Inside a racing drone, a video transmitter has to hang from something that also braces the camera mount against the tail. That is this part. Datum: the transmitter's centre, x aft, in mm.

- Transmitter below: 33.5 square, 16 g, M2 threads on a 25.5 square. It gives off up to 10 W, partly through ribs on its top.
- Camera mount, aluminium and out in the airstream, stands on the front end: M2 at (-22.1, ±2.7).
- Tail bridge under the rear end: M2 at (23.3, ±6).
- A satellite receiver, 18 square and 7 g, is taped on top at x 2 to 20; its wires go down at x 18.5.
- Load: 30 N lengthwise from the camera.
- Yearly need: 1,500.

The part must conduct heat as well as brace, so plastic is out. A flat 1.5 mm sheet of 6061 aluminium does both, and laser cutting makes the whole outline and every hole in one go.

A 20.6 x 25 mm window leaves the transmitter's ribs open to the air. The satellite receiver covers its rear 8 mm, which I accept, since its place is given. Beside the window two rails of 2.95 mm remain: 30 N over 8.9 mm² is 3.4 MPa.

Forward of the window the sheet narrows to 14 mm under the camera mount. Over the 12 mm from window to mount screws, each watt costs at most 0.012 / (167 x 21e-6) = 3.4 K. The mount can therefore take a few watts, and the ribs must shed the rest; this needs a temperature test.

A 9 x 3 mm slot passes the satellite receiver's wires.

CAD program (build123d, mm):

```python
"""Spine. x points aft, as in the brief, but the origin lies 2.3 mm ahead of the transmitter's centre, on the sheet's underside."""

from build123d import *

CLEAR_M2 = 2.2
SPINE_FRONT_SCREW = (-19.8, 2.7)
VIDEO_X = 2.3
VIDEO_PITCH = 25.5
SPINE_T = 1.5
SPINE_REAR_SCREW = (25.6, 6)
SPINE_WINDOW = (20.6, 25, 3)  # over the video unit's cooling ribs
GPS_LEAD_X = 20.8


def outline(points):
    """A polygon where it is drawn, facing up whichever way round its corners are given."""
    area = sum(a[0] * b[1] - b[0] * a[1] for a, b in zip(points, [*points[1:], points[0]]))
    return Face(Wire.make_polygon([(*p, 0) for p in (points if area > 0 else points[::-1])]))


def both_sides(half):
    return [*half, *[(x, -y) for x, y in reversed(half)]]


def rounded(points, radius):
    face = outline(points)
    return face.fillet_2d(radius, face.vertices())


VIDEO_HOLES = [(VIDEO_X + sx * VIDEO_PITCH / 2, sy * VIDEO_PITCH / 2) for sx in (-1, 1) for sy in (-1, 1)]


def spine_blank():
    """The spine joins mount and tail, and leads the heat of the video unit under it to the mount's fingers in the airstream. The satellite module lies on its rear end."""
    front, rear, edge = VIDEO_X - VIDEO_PITCH / 2, VIDEO_X + VIDEO_PITCH / 2, VIDEO_PITCH / 2 + 2.7
    with BuildSketch() as blank:
        add(rounded(both_sides([(-22.6, 7), (-16, 7), (front - 2.4, edge), (rear + 2.4, edge), (rear + 5, 9), (SPINE_REAR_SCREW[0] + 3, 9)]), 1.6))
        with Locations((VIDEO_X, 0)):
            RectangleRounded(*SPINE_WINDOW, mode=Mode.SUBTRACT)
        with Locations((GPS_LEAD_X, 0)):
            SlotOverall(9, 3, rotation=90, mode=Mode.SUBTRACT)
        with Locations(*VIDEO_HOLES, *both_sides([SPINE_FRONT_SCREW, SPINE_REAR_SCREW])):
            Circle(CLEAR_M2 / 2, mode=Mode.SUBTRACT)
    return blank.sketch


with BuildPart() as spine:
    extrude(spine_blank(), amount=SPINE_T)

result = spine.part
```
